Two of these plates, one on each side, hold a rope sheave between an upper and a lower swivel pivot. The pivots have no other link, so the plates also keep their journals in line. 160 a year.

From the sheave's axle, x forward, y up:

- Axle: M4 screw at 0, 0.
- Pivots: M4 screws at -56, ±37.5; 5 mm dowels at -40, ±36.5; 3 mm dowels at -60, ±41. The swivel axis is at x -50.
- Fixed parts of the bracket begin 45 mm above and 48 mm below the axle, and 22 mm behind the swivel axis, and the plates swing past them. The plates' outer faces are 11 mm either side of that axis.
- The rope loads the axle with up to 365 N, shared by both plates.
- The plates are in plain view and get handled. Dry room.

All the interfaces lie in one plane, so this is a flat plate: 3 mm 304 stainless, laser-cut, which needs no coating that would fill the dowel holes. Being symmetrical in its fixing holes, one cut part serves both sides.

A laser leaves sharp edges all round, which can cut a hand, so every edge is broken by 0.2 mm on both faces. The plate is tumbled or filed for this before the dowel holes are reamed, and a countersink then breaks the rims of these holes.

The outline is a triangle that points forward to the axle, with two arms, 11 mm high, running back over the pivots. It is 88 mm high, which leaves 1 mm above and 4 mm below. The arms end 13 mm behind the swivel axis, so their outer corners swing at a radius of 17 mm, 5 mm clear of the bracket. Corners have 3 mm radii and the tip 12 mm.

The screw holes are 4.3 mm and only clamp. Alignment comes from the dowel holes, which are reamed to 5 and 3 mm, as a laser-cut hole isn't round enough. Between its broken edges a dowel hole bears on 2.6 mm. Half the load, 183 N, on a single 5 mm dowel hole would give 183 / (5 × 2.6) = 14 MPa, so 3 mm is stiff rather than highly stressed. A further 2 mm hole lies near the axle.

CAD program (CadQuery, mm):

```python
"""Cheek."""

import cadquery as cq

ROPE = 1
ROLLER_R = 10 * ROPE
ROLLER_PIN = 5
ROLLER_AT = (ROLLER_R, 29.5)  # centre of the guide roller, which turns on the lower 5 mm dowel; like the sheave's, from the swivel axis and the bracket's foot
SHEAVE_X = 50
SHEAVE_Z = 66
CHEEK_T, CHEEK_H, CHEEK_BACK, CHEEK_THROAT, CHEEK_KNEE, CHEEK_APEX, CHEEK_TIP = 3, 88, -63, -42, -27, 21, 12
CHEEK_ARM, CHEEK_SCREW, CHEEK_EYE, CHEEK_EYE_AT = 11, (-56, 37.5), 2, (8, -5)
CHEEK_DOWEL = (ROLLER_AT[0] - SHEAVE_X, SHEAVE_Z - ROLLER_AT[1])
CHEEK_PIN, CHEEK_PIN_AT = 3, (-60, 41)
CHEEK_HOLES = [(0, 0), CHEEK_SCREW, (CHEEK_SCREW[0], -CHEEK_SCREW[1])]
CHEEK_DOWELS, CHEEK_PINS = [[(x, -y), (x, y)] for x, y in (CHEEK_DOWEL, CHEEK_PIN_AT)]
CHEEK_HOLE = 4.3
EDGE_BREAK = 0.2  # on both faces of every edge, for the hand

half, throat = CHEEK_H / 2, CHEEK_H / 2 - CHEEK_ARM
upper = [(CHEEK_KNEE, half), (CHEEK_BACK, half), (CHEEK_BACK, throat), (CHEEK_THROAT, throat)]
cheek = (
    cq.Workplane("XY")
    .polyline([(CHEEK_APEX, 0), *upper, *[(x, -y) for x, y in upper[::-1]]])
    .close()
    .extrude(CHEEK_T)
    .edges("|Z and (not >X)")
    .fillet(3)
    .edges("|Z and >X")
    .fillet(CHEEK_TIP)
)
cheek = (
    cheek.faces(">Z")
    .workplane(origin=(0, 0, 0))
    .pushPoints(CHEEK_HOLES)
    .hole(CHEEK_HOLE)
    .pushPoints(CHEEK_DOWELS)
    .hole(ROLLER_PIN)
    .pushPoints(CHEEK_PINS)
    .hole(CHEEK_PIN)
    .pushPoints([CHEEK_EYE_AT])
    .hole(CHEEK_EYE)
)

result = cheek.faces("|Z").edges().chamfer(EDGE_BREAK)
```
